A gripper is built of two 3 mm plates held 2.5 mm apart, with a servo standing through both. One upright part beside the servo must hold the nut of the wrist screw and give the levelling link its pin. The datum is the wrist axis, midway between the plates, x to the rear and z up. The M2.5 nut, 5 mm across flats and 2 mm thick, sits on this axis and must not turn. The plates have slots 10.6 mm long and 3.2 mm wide, centred on x = 0. Along one side they open into the servo's opening, which is 23.2 mm long; the screw draws the nut against their outer edges. Screws in 3.2 mm holes cross the gap at x = −22.35 and 13.7, in line with the slots. The link's M3 pin is at (−8.5, 20.3) and brings up to 2 N along the link, which tilts with the arm and whose middle runs 6.15 mm to the side of this part's. The parts are dismantled yearly, without glue; annual quantity 3,000.

The slots ask for a sheet 3 mm thick standing on edge, so this too can be laser-cut plywood.

A post 10.4 mm long and 8.5 mm high fills both plates and the gap. From it, wings 2.5 mm high run fore and aft between the plates. They trap the part once the plates are clamped, and they prop the plates right up to the screws, ending 0.2 mm short of the holes.

The nut sits in a hexagonal hole, 5.2 mm across flats, cut through the sheet. It can't turn, and 1.65 mm of wood remains below it; above, the post runs on into the lug.

The lug rises from the full width of the post and tapers to a 3.9 mm radius round the 3.2 mm pin hole. It leans too far to pass a slot, so it goes up through the servo's opening before the servo is in. At its root, 10.4 × 3 mm, 2 N × 18.2 mm gives about 0.7 MPa edgewise, and 2 N × 6.15 mm to the side about 0.8 MPa flatwise. Even together that is only about 1.5 MPa. The sideways moment is as large up at the pin, where the hole leaves 4.6 × 3 mm of wood, and gives up to about 1.8 MPa there. Plywood bears either many times over, so the taper saves weight at no risk.

The model, in build123d:

```python
"""Wrist lug, drawn flat as it lies in the sheet: the wrist axis is at x = y = 0, and y here is the brief's z."""

from math import acos, atan2, cos, degrees, dist, radians, sin, sqrt
from build123d import *

T = 3  # plywood
PLAY = 0.2  # round the nut, and between the wings and the screw holes
M3_HOLE = 3.2
SMALL_NUT_AF = 5
SERVO_OFFSET = 5.5
EAR_T = 2.5
TRIANGLE_TOP = (-8.5, 20.3)
CLAMP_X = 13.7
DECK = EAR_T / 2 + T  # outer faces of the two plates
INSERT_L = 10.4
LUG_R = 3.9
MODULE = 1.3
TEETH = 13
PINION_TEETH = 13
GEAR_TEETH = 16
GRIP_CENTRES = MODULE * (PINION_TEETH + GEAR_TEETH) / 2
JAW_Y = MODULE * TEETH / 2
JAW_X = -SERVO_OFFSET - sqrt(GRIP_CENTRES ** 2 - JAW_Y ** 2)
WING_ENDS = (JAW_X + M3_HOLE / 2 + PLAY, CLAMP_X - M3_HOLE / 2 - PLAY)  # the wings carry the plates right up to their screws


def polar(radius, angle, start=(0, 0)):
    return start[0] + radius * cos(radians(angle)), start[1] + radius * sin(radians(angle))


def bearing(a, b):
    return degrees(atan2(b[1] - a[1], b[0] - a[0]))


def tangent_point(centre, radius, start, hand):
    """Where a line from start touches the circle."""
    return polar(radius, bearing(centre, start) + hand * degrees(acos(radius / dist(centre, start))), centre)


def holes(points, d=M3_HOLE):
    with Locations(*points):
        Circle(d / 2, mode=Mode.SUBTRACT)


def patch(x0, x1, y0, y1, mode=Mode.ADD):
    with Locations(((x0 + x1) / 2, (y0 + y1) / 2)):
        Rectangle(abs(x1 - x0), abs(y1 - y0), mode=mode)


def insert_cross():
    """The post stands in both gripper plates, the wings lie between them, and the pivot hole traps a nut."""
    Rectangle(INSERT_L, 2 * DECK)
    patch(*WING_ENDS, -EAR_T / 2, EAR_T / 2)
    RegularPolygon((SMALL_NUT_AF + PLAY) / 2, 6, major_radius=False, mode=Mode.SUBTRACT)


front, rear = (-INSERT_L / 2, DECK), (INSERT_L / 2, DECK)
touch = tangent_point(TRIANGLE_TOP, LUG_R, rear, 1), tangent_point(TRIANGLE_TOP, LUG_R, front, -1)
with BuildPart() as lug:
    with BuildSketch():
        insert_cross()
        with BuildLine():
            edges = Polyline(touch[1], front, rear, touch[0])
            TangentArc(*touch, tangent=edges % 1)
        make_face()
        holes([TRIANGLE_TOP])
    extrude(amount=T)

result = lug.part
```
